Needed: the fixed back of a laser cutter's focusing slide, hanging under the moving carriage. 200 a year. Datum: the carriage's underside and middle; heights are negative downward.
- The carriage, 100 wide, has M5 clearance holes in one row, 7 ahead of the gantry beam, at 22 and 42 either side of the middle.
- A miniature size 12 rail, 100 long, stands upright on the front face: M3 at -20, -45, -70 and -95. The face lies 12 ahead of the gantry beam, which must not be touched.
- The rail's block is 45.4 long and 27 wide, its underside 3 off the face. Its centre travels from -35 to -80, and the stroke must end positively there.
- A sensor box: M3 at 38 left, heights -49 and -101.
- If the nozzle snags, 600 N acts fore and aft at -193.
- Stock passes below -160.

The snag load decides this part: 600 N at 193 mm is 116 N m, all of it through the top edge. There is 12 mm between the rail face and the beam, so I make the plate 10 thick and keep 2 clear. In 6061-T6, 100 mm wide, it sees about 70 MPa.

Four M5 threads go into the top edge at mid-thickness, 15 deep. The plate pivots on an edge 5 mm from them, so holding the snag takes 116,000 / 5 / 4 = 5.8 kN a screw, which a well-tightened M5 can hold.

It is milled, as the rail needs a flat face and the top edge must be square to it. The plate ends at -115, just below the rail. Two M6 threads beside the rail take cap screws whose heads stand 6 mm proud. Each catches 3 mm of the block's end and so stops the slide.

The model, in CadQuery:

```python
"""Z base. Heights are measured from the floor: the carriage's underside, the brief's datum, lies at z = 975. The front face lies on y = 0, and the beam toward +y."""

import cadquery as cq

Z_RANGE = (-45, 0)
PITCH = {3: 0.5, 4: 0.7, 5: 0.8, 6: 1, 8: 1.25, 10: 1.5, 16: 2}  # ISO 261, coarse
SIDES = (1, -1)  # right, left
RAIL_12 = (12, 8, 10, 25, 3.5, 6, 4.5)
BLOCK_20, BLOCK_12 = (30, 4.6, 44, 77.5, 50.5, 36, 32, 5, 6), (13, 3, 27, 45.4, 32.4, 20, 20, 3, 3.5)
BEAM_TOP = 945
CARRIAGE_Z = BEAM_TOP + BLOCK_20[0]
CARRIAGE_HALF = 50
Z_BASE_T = 10
Z_BASE_LOW = 860
Z_RAIL_L = 100
Z_RAIL_Z = 917.5
ARM_Z = 940
Z_STOPS = [(11.5, ARM_Z + end + way * (BLOCK_12[3] / 2 + 5)) for end, way in zip(Z_RANGE, (-1, 1))]  # two M6 heads
Z_BASE_SCREW_XS = (-42, -22, 22, 42)
PREAMP_AT = (-38, 900)


def tapped(body, d, points, depth):
    """Blind threads, drilled three pitches deeper."""
    drill = round(d - PITCH[d] + 0.01, 1)
    return body.pushPoints(points).hole(d, depth).pushPoints(points).hole(drill, depth + 3 * PITCH[d])


def rail_holes(rail, length):
    count = int((length - 14) // rail[3]) + 1
    return [(k - (count - 1) / 2) * rail[3] for k in range(count)]


base = (
    cq.Workplane("XY", origin=(0, 0, Z_BASE_LOW))
    .box(2 * CARRIAGE_HALF, Z_BASE_T, CARRIAGE_Z - Z_BASE_LOW, centered=(True, False, False))
    .edges("|Y and <Z")
    .fillet(6)
)
base = (
    base.copyWorkplane(cq.Workplane("XZ"))
    .pushPoints(
        [(0, Z_RAIL_Z + z) for z in rail_holes(RAIL_12, Z_RAIL_L)]
        + [(PREAMP_AT[0], PREAMP_AT[1] + s * 26) for s in SIDES]
    )
    .hole(3, Z_BASE_T)
    .pushPoints(Z_STOPS)
    .hole(6, Z_BASE_T)
)
top = base.copyWorkplane(cq.Workplane("XY", origin=(0, Z_BASE_T / 2, CARRIAGE_Z)))
base = tapped(top, 5, [(x, 0) for x in Z_BASE_SCREW_XS], 15)

result = base
```
